- Outer cheek of the right lifting frame of a flown loudspeaker. A lever swings 1 mm from its inner face.
- Places (back from the front, up from the underside). Room: 559 × 355 mm.
- Rigging pins, 19 mm: (64, 327), (508, 327).
- Lever pivot (508, 35) and crank pivot (167, 103), 20 mm; stop (290, 27) and actuator pin (508.6, 272), 16 mm.
- A 5 mm steel tie with 48 mm eyes joins the rear rigging pin to the lever pivot on the inner side. It breaks at 111 kN.
- A 22 mm pin head reaches 2 mm into the plate, travelling from (229, 272) to (105, 272) over a crest at 283.
- The actuator body is wider than the gap over y 313–476, z 172–300.
- Grille: face 3 mm back, 318 high; flange 23 mm back, 270 high.
- Handle: M8 at y 50 and 536, z 156.5 and 198.5.
- Guard: M6 at y 161, 286 and 411, z 322. End cover: M5 at y 95, 223, 351 and 479, z 28. Pin lanyards: M4 at y 64 and 508, z 300.
- Between the cheeks: 8 mm dowels at (128, 342), (444, 342); 9 mm spacer spigots at y 54 and 530, z 105 and 250, and at (282, 105), (282, 210). M6 screws pass at y 148, 286 and 424, z 342; at y 15, z 13, 31, 324 and 342; and at y 551, z 323 and 341.
- Two headless 16 mm pins of the lever's linkage travel within y 112–115, over z 15–53 and z 84–122. The cheeks' solid faces trap them.
- Load under a full column curved by 40°: 21 kN at the rear rigging pin and at the lever pivot; five times that to break.
- Outdoors; 200 a year.

Low mass speaks for aluminium, but at 10 mm its rear eye alone tears at 2 × 17.8 × 10 mm × 179 MPa = 64 kN, three times the load. The steel tie bears 111 kN, 5.3 times. So I keep 10 mm of 6061-T6 and sink the tie in a pocket 5.3 mm deep. It cannot touch the lever there, and 4.7 mm of aluminium still backs it.

Two windows let the travelling pin head and the actuator body stand into the plate's thickness. Without them the gap between the cheeks would have to grow. They also save weight. Their corners have a 12 mm radius.

The front is notched 26 mm deep and 274 high for the grille's flange. The top and bottom edges fall by 2.75° toward the rear.

The stock is faced on its back, then milled, pocketed and bored in one further set-up, so that pin and pivot holes keep their distances. Rigging holes are 19.2 mm for easy entry; the M8 handle threads use the full 10 mm.

The model, in CadQuery:

```python
"""Right outer plate.

x runs back from the front, y up from 55 mm below the underside, and z outward from the inner face.
"""

import math
import cadquery as cq

HEIGHT = 355
DEPTH = 584
LUG_HEIGHT = 55
Z_MID = LUG_HEIGHT + HEIGHT / 2
EDGE_CHAMFER = 9
TAPER_Y, TAPER = 495, 2.75  # top and bottom fall away to the rear by half the greatest splay
LID = 18
INSIDE = HEIGHT / 2 - LID
SKID_THICK = 25
PLATE = 10
PLATE_DEPTH = DEPTH - SKID_THICK
PIN_D = 19
PINS_Y = (64, 508)
PIN_Z = 382
PIN_HOLE = PIN_D + 0.2
PIVOT, PIVOT_D = (PINS_Y[1], 90), 20
STOP = (290, 82)
CRANK_PIVOT = (167, 158)
CRANK_ARMS = (55, 180)
CRANK_LEAN = 20
SPLAY_CLOSED = 280
EYE_D = 16
PLATE_WINDOWS = (((82, 200), (262, 355)), ((302, 135), (480, 358)))
TIE_THICK, TIE_EYE, TIE_NECK, TIE_WAIST, TIE_FILLET = 5, 48, 40, 24, 12  # a steel tie in each plate, from the rear rigging pin to the lever's pivot
TIE_Z, TIE_PLAY = (61, 407), 0.3  # its ends, and its room in the pocket
TIE_POCKET = TIE_THICK + TIE_PLAY
GRILLE_NOTCH, FLANGE_NOTCH, FLANGE_HALF = 5, 26, 135
SEATS_Y = ((116, 140), (432, 456))
RAIL_Z = 397
RAIL_DOWELS = [(sum(seat) / 2, RAIL_Z) for seat in SEATS_Y]
RAIL_DOWEL_HOLE = 8.05
RAIL_SCREWS = [(y, RAIL_Z) for y in (148, 286, 424)]
FRONT_SCREWS, REAR_SCREWS = [(15, 397), (15, 379)], [(551, 396), (551, 378)]
FRAME_SCREWS = RAIL_SCREWS + FRONT_SCREWS + [(y, 2 * Z_MID - z) for y, z in FRONT_SCREWS] + REAR_SCREWS
THROUGH_BOLTS = [(y, z) for y in (54, 530) for z in (160, 305)] + [(282, 160), (282, 265)]
SPIGOT_D = 9
COVER_SCREWS = [(y, 83) for y in (95, 223, 351, 479)]
LANYARD_Z = 355
HANDLE_Y = (32, 554)
HANDLE_SCREWS = [(y, Z_MID + z) for y in (HANDLE_Y[0] + 18, HANDLE_Y[1] - 18) for z in (-21, 21)]
GUARD = (286, 377)
GUARD_PITCH = 125
GUARD_SCREWS = [(GUARD[0] + k * GUARD_PITCH, GUARD[1]) for k in (-1, 0, 1)]
CLEAR = {3: 3.4, 4: 4.5, 5: 5.5, 6: 6.6, 8: 9}


def tan(angle):
    return math.tan(math.radians(angle))


def go(point, angle, distance, left=0):
    """The point that lies a distance ahead of another in a direction, and so far to the left."""
    c, s = math.cos(math.radians(angle)), math.sin(math.radians(angle))
    return point[0] + distance * c - left * s, point[1] + distance * s + left * c


def fall(y):
    return (y - TAPER_Y) * tan(TAPER)


ROD_EYE = go(CRANK_PIVOT, 90 - CRANK_LEAN, CRANK_ARMS[1])
CASE_EYE = go(ROD_EYE, 0, SPLAY_CLOSED)
PIVOTS, FRAME_PINS, PIN_PLACES = [PIVOT, CRANK_PIVOT], [STOP, CASE_EYE], [(y, PIN_Z) for y in PINS_Y]


def rounded_block(centre, width, height, radius):
    return cq.Workplane("XY").center(*centre).rect(width, height).extrude(PLATE).edges("|Z").fillet(radius)


def end_outline(depth):
    top = [(depth, HEIGHT / 2 - fall(depth)), (TAPER_Y, HEIGHT / 2), (EDGE_CHAMFER, HEIGHT / 2), (0, HEIGHT / 2 - EDGE_CHAMFER)]
    return [(y, Z_MID + z) for y, z in top] + [(y, Z_MID - z) for y, z in reversed(top)]


def tie(thick, play=0):
    y, eyes = PIVOT[0], (TIE_Z[0] + TIE_EYE / 2, TIE_Z[1] - TIE_EYE / 2)
    neck = TIE_NECK + 2 * play
    ends = cq.Workplane("XY").pushPoints([(y, z) for z in eyes]).circle(TIE_EYE / 2 + play).extrude(thick)
    waist = cq.Workplane("XY").center(y, sum(eyes) / 2).rect(TIE_WAIST + 2 * play, eyes[1] - eyes[0]).extrude(thick)
    slot = (
        cq.Workplane("XY")
        .center(y, (CASE_EYE[1] + eyes[1]) / 2)
        .slot2D(eyes[1] - CASE_EYE[1] + neck, neck, 90)
        .extrude(thick)
    )
    return (
        waist.union(ends)
        .union(slot)
        .edges("|Z")
        .filter(lambda e: eyes[0] + 1 < e.Center().y < eyes[1] - 1 and abs(e.Center().y - CASE_EYE[1]) > 1)
        .fillet(TIE_FILLET - play)
    )


plate = cq.Workplane("XY").polyline(end_outline(PLATE_DEPTH)).close().extrude(PLATE)

# the grille and its flange pass here
plate = plate.cut(rounded_block((-PLATE, Z_MID), 2 * (GRILLE_NOTCH + PLATE), 2 * INSIDE + 3, 5.5))
plate = plate.cut(rounded_block((-PLATE, Z_MID), 2 * (FLANGE_NOTCH + PLATE), 2 * FLANGE_HALF + 4, 5.5))

for (y0, z0), (y1, z1) in PLATE_WINDOWS:
    plate = plate.cut(rounded_block(((y0 + y1) / 2, (z0 + z1) / 2), y1 - y0, z1 - z0, 12))

plate = plate.cut(tie(TIE_POCKET, TIE_PLAY))

plate = (
    plate.faces(">Z")
    .workplane(origin=(0, 0, PLATE))
    .pushPoints(PIN_PLACES).hole(PIN_HOLE)
    .pushPoints(PIVOTS).hole(PIVOT_D)
    .pushPoints(FRAME_PINS).hole(EYE_D)
    .pushPoints(RAIL_DOWELS).hole(RAIL_DOWEL_HOLE)
    .pushPoints(THROUGH_BOLTS).hole(SPIGOT_D)
    .pushPoints(FRAME_SCREWS).hole(CLEAR[6])
    .pushPoints(HANDLE_SCREWS).hole(8)
    .pushPoints(GUARD_SCREWS).hole(6)
    .pushPoints(COVER_SCREWS).hole(5)
    .pushPoints([(y, LANYARD_Z) for y in PINS_Y]).hole(4)
)

result = plate
```
